A desktop robot arm is bolted to the bench through this part, which also closes the arm's round base from below and carries a circuit board. All positions are from the waist axis, in mm.

- Bench: flat; four M8 bolts at (±73, ±60), with 16 mm washers, and 5 mm dowels at any two of (±69.5, ±71). A dowelled arm must return to its place.
- Base housing above: foot radius 86.3, rear pad to y 86; four M4 threads at radius 75, at 35°, 145°, 215° and 325°, reached from below.
- Board: four standoffs with M3 studs 4 long, at (−50, −16), (30, −16), (−50, 50) and (30, 50).
- Tilting moment 18 N m in any direction.
- Space on the bench: 210 × 210.
- Indoor use, carried about often; 100 needed yearly.

Everything here is flat, so it is laser-cut from 5 mm aluminium 6061-T6. The dowel holes are then reamed, the standoff holes tapped M3 and the plate painted, with all these holes plugged, since paint would spoil the dowels' fit and the threads.

A 173 mm square covers the housing's foot. Its corners are cut by 21.5 mm, which still leaves at least one and a half diameters between the centre of every bench hole and the nearest edge. The bolt holes are 8.5 mm.

The housing's screws are countersunk from below, since the plate must lie flat on the bench. Their cones take 2.2 mm and leave 2.8 mm under the heads.

At 18 N m the most loaded housing screw pulls about 130 N, 20.5 mm from the nearest bench bolt. Over a strip 20 mm wide that bends the plate to 130 × 20.5 / 83 = 32 MPa, far below yield at about 240 MPa. The 5 mm also gives the 4 mm studs their full thread.

CAD program (OpenSCAD, mm):

```openscad
// Foot plate.

$fn = 96;
eps = 0.01;

FOOT_W = 173;
FOOT_T = 5;
FOOT_CORNER = 21.5;
FOOT_HOLES = [for (x = [-73, 73], y = [-60, 60]) [x, y]];  // for M8 bolts on washers of 16; one and a half diameters from every edge
FOOT_HOLE_D = 8.5;
FOOT_PINS = [for (x = [-69.5, 69.5], y = [-71, 71]) [x, y]];  // dowels in any two find the robot's place again; as far from the edge
FOOT_PIN_D = 5;

function polar(r, angle) = [r * cos(angle), r * sin(angle)];

CLEAR = 4.5;  // clearance hole of an M4 screw
FOOT_SCREWS = [for (a = [35, 145, 215, 325]) polar(75, a)];
BOARD_AT = [-10, 17];
BOARD_HOLES = [for (x = [-40, 40], y = [-33, 33]) [x, y]];
BOARD_POSTS = [for (p = BOARD_HOLES) BOARD_AT + p];

module holes(spots, d) {
    for (p = spots)
        translate([p[0], p[1], -eps])
            cylinder(d = d, h = FOOT_T + 2 * eps);
}

// Through holes for screws of diameter d, their heads sunk into the underside.
module countersinks(spots, d) {
    head = 2.24 * d;
    cone = (head - CLEAR) / 2;
    for (p = spots)
        translate(p)
            rotate_extrude()
                polygon([
                    [0, -eps],
                    [head / 2, -eps],
                    [head / 2, 0],
                    [CLEAR / 2, cone],
                    [CLEAR / 2, FOOT_T + eps],
                    [0, FOOT_T + eps]
                ]);
}

difference() {
    linear_extrude(FOOT_T)
        hull() {
            square([FOOT_W, FOOT_W - 2 * FOOT_CORNER], center = true);
            square([FOOT_W - 2 * FOOT_CORNER, FOOT_W], center = true);
        }
    holes(FOOT_HOLES, FOOT_HOLE_D);
    holes(FOOT_PINS, FOOT_PIN_D);
    countersinks(FOOT_SCREWS, 4);
    holes(BOARD_POSTS, 3);  // M3
}
```
